Hinge pin of a hand-held hair straightener, 200,000 a year.

- The moving arm has two cheeks with 5.0 mm holes. Their floors are 1.8 mm thick and 22.8 mm apart over the outer faces, at the bottom of round seats 8.1 mm across and 1.9 mm deep.
- Between them stand the fixed arm's two ears, 18.6 mm over their outsides, with 5.0 mm holes reamed in line. They must turn freely while the cheeks stay fast on the pin.
- A spring coil with a 5.8 mm bore surrounds the pin between the ears.
- The pin goes in from one side. An M2.5 × 6 screw with a 0.5 mm washer closes the other.
- Press-in caps cover both seats and leave a space 6.5 mm across, 1.9 mm deep at its edge and 2.7 mm in the middle.
- Load: 56 N across the pin from a hard squeeze, shared by both sides. Motion: 10.5° at every stroke.

The cheeks must be clamped and the ears left free, so length decides this part. Under its head it measures 22.7 mm, 0.1 less than over the cheeks' floors. The screw draws the cheeks in by that much and then seats on the barrel's end. The ears keep 22.7 − 3.6 − 18.6 = 0.5 mm of end play.

A diameter of 4.95 mm gives 0.05 mm of running clearance and leaves the spring free. Bending is slight: 28 N over 2.95 mm gives about 7 MPa.

C260 brass heads well cold and runs well against plastic. One blow forms the 6 × 1.8 mm head, which fits under the cap. The blank is then slotted, drilled 9 mm deep and tapped M2.5 for 7 mm, so the screw cannot bottom. The 0.8 mm slot lets a screwdriver hold the barrel while the screw is tightened. A chamfered end finds the holes.

The part in FreeCAD (millimetres):

```python
"""Pivot barrel."""

import FreeCAD as App
import Part
from FreeCAD import Vector

SEAT_FLOOR = 11.4
PIVOT_D = 4.95
PIVOT_HEAD = 6
PIVOT_HEAD_T = 1.8
THREAD_D = 2.5
THREAD_L = 7
PIVOT_SLOT = (0.8, 0.8)  # a screwdriver holds the barrel while its screw is tightened
PIVOT_L = 2 * SEAT_FLOOR - 0.1  # the screw draws the cheeks in by 0.1 and seats on the barrel, so they grip it and stay 0.25 off each ear
TAP_DRILL, TAP_DRILL_L = 2.05, 9  # M2.5
PIVOT_PROFILE = [(0, -PIVOT_HEAD_T), (PIVOT_HEAD / 2 - 0.2, -PIVOT_HEAD_T), (PIVOT_HEAD / 2, 0.2 - PIVOT_HEAD_T), (PIVOT_HEAD / 2, 0), (PIVOT_D / 2, 0),
                 (PIVOT_D / 2, PIVOT_L - 0.5), (PIVOT_D / 2 - 0.3, PIVOT_L), (0, PIVOT_L)]


def turned(points):
    """Revolves (r, z) about Z."""
    outline = Part.makePolygon([Vector(r, 0, z) for r, z in points + points[:1]])
    return Part.Face(outline).revolve(Vector(0, 0, 0), Vector(0, 0, 1), 360)


def make_pivot_barrel():
    floor = PIVOT_L - TAP_DRILL_L
    drill = turned([(0, PIVOT_L), (TAP_DRILL / 2, PIVOT_L), (TAP_DRILL / 2, floor + 0.6), (0, floor)])
    thread = Part.makeCylinder(THREAD_D / 2, THREAD_L, Vector(0, 0, PIVOT_L - THREAD_L))
    slot_l = PIVOT_HEAD + 1
    slot = Part.makeBox(slot_l, *PIVOT_SLOT, Vector(-slot_l / 2, -PIVOT_SLOT[0] / 2, -PIVOT_HEAD_T))
    return turned(PIVOT_PROFILE).cut(drill).cut(thread).cut(slot)


result = make_pivot_barrel()
Part.show(result)
```
